- One of two folding blades on a drone's rotor that turns clockwise from above. Datum: the blade's pivot, 35 mm from the rotor axis.
- Propeller diameter 762 mm. Together two blades must lift 67 N at 2,800 rpm and 137 N at 4,000 rpm, on no more than 5 N m.
- The root turns between two 22 mm washers that stand 6.2 mm apart.
- A steel pivot bush, 12 mm outside and 6.2 mm high, has a groove 2 mm wide and 0.5 mm deep around its middle.
- A 7 mm post on the rotor axis limits the swing for packing.
- Sun, spray and grit.
- 2,000 a year in this hand.

A twisted, tapering blade needed 2,000 times a year suits injection moulding. PA6-GF30 gives stiffness, and the bush is moulded in so that its groove locks it.

The blade ends 346 mm from the pivot. Its chord falls from 60 mm to 26 mm and its pitch from 14.5° to 7.4°. At three quarters of the radius it stands at 9.6°, an advance of about 305 mm per turn. Lift and torque are estimates to be tested on a thrust stand.

At 4,000 rpm, about 63 g centred 175 mm from the axis pulls 0.063 × 0.175 × 419² = 1.9 kN. The 28 mm root eye has (28 − 12) × 6.2 = 99 mm² beside the bush, so the mean stress is 20 MPa. It is higher at the bush's edge, which calls for a spin test. Lift bends the root too: half of 137 N, about 0.24 m from the pivot, makes 16 N m. The outward pull takes up most of this as the blade bends upward, but the rest adds to the 20 MPa, so the spin test must run at full lift. The mould's gate is cut off at a small flat on the root.

CAD program (CadQuery, mm):

```python
"""Clockwise blade."""

import math
import cadquery as cq

GATE_FLAT = 0.4  # a small flat on a round moulding, where the gate is cut off
ROOT_D, HUB_PLATE_T, WASHER_T = 28, 3.1, 1
ROOT_BUSH_D = 12
ROOT_BUSH_GROOVE = (2, 0.5)
SHOULDER_L, DISC_H = 12, 0.7  # the pivot's shoulder (ISO 7379, up to 0.25 longer) seats on the pad; a disc spring under its head clamps plate, washers and root with about 300 N
ROOT_T = SHOULDER_L - DISC_H - HUB_PLATE_T - 2 * WASHER_T
BLADE = [  # from the pivot: leading edge, trailing edge, pitch angle, thickness, edge thickness
    (7, 10, -10, 0, 5.8, 4.4), (14, 11, -11, 2, 5.8, 4), (26, 16, -18, 7.5, 5.4, 2), (44, 21, -29, 12.5, 4.6, 1.1), (72, 22, -36, 14.5, 4.4, 1),
    (110, 21, -34, 14, 4.2, 1), (155, 20, -31, 12.8, 4, 1), (205, 19, -27, 11, 3.5, 1), (255, 17, -23, 9.5, 3, 1), (300, 16, -20, 8.3, 2.6, 1),
    (330, 15, -17, 7.7, 2.2, 1), (346, 12, -14, 7.4, 1.9, 1)]
CAMBER = 0.06  # of the chord


def slope(degrees):
    return math.tan(math.radians(degrees))


def spun(profile):
    """Revolves (radius, z) points about z."""
    return cq.Workplane("XZ").polyline(profile).close().revolve(360, (0, 0, 0), (0, 1, 0))


def blade_line(row, side, hand=1):
    """(y, z) points from the trailing to the leading edge: the upper (1), mean (0) or lower (-1) line of a blade section."""
    _, lead, trail, pitch, thick, edge = row
    points = []
    for f in (0, 0.15, 0.35, 0.55, 0.72, 0.86, 0.95, 1):
        y, t = trail + (lead - trail) * f, 1 - f
        fullness = math.sqrt(t) * (1 - t) / 0.385
        arch = CAMBER * (lead - trail) * (4 * f * t - 0.5) * min(pitch / 10, 1)
        points.append((hand * y, y * slope(pitch) + arch + side * (edge + (thick - edge) * fullness) / 2))
    return points


def blade_section(row, hand=1):
    upper, lower = blade_line(row, 1, hand), blade_line(row, -1, hand)
    parameters = list(range(len(upper)))
    return (
        cq.Workplane("YZ", origin=(row[0], 0, 0))
        .spline(upper, parameters=parameters)
        .lineTo(*lower[-1])
        .spline(lower[::-1], parameters=parameters)
        .close()
        .val()
    )


def bush_side():
    r, h, (width, depth) = ROOT_BUSH_D / 2, ROOT_T / 2, ROOT_BUSH_GROOVE
    return [(r, -h), (r, -width / 2), (r - depth, -width / 2), (r - depth, width / 2), (r, width / 2), (r, h)]


hand = -1

blade = cq.Workplane(obj=cq.Solid.makeLoft([blade_section(row, hand) for row in BLADE]))

r, h = ROOT_D / 2, ROOT_T / 2
root = spun([(0, -h), (r - 0.2, -h), (r, 0), (r - 0.2, h), (0, h)])
gate = cq.Workplane("XY").box(2 * GATE_FLAT, ROOT_D, 2 * ROOT_T).translate((-r, 0, 0))

result = (
    blade
    .union(root.cut(gate))
    .cut(spun([(0, -h), *bush_side(), (0, h)]))
)
```
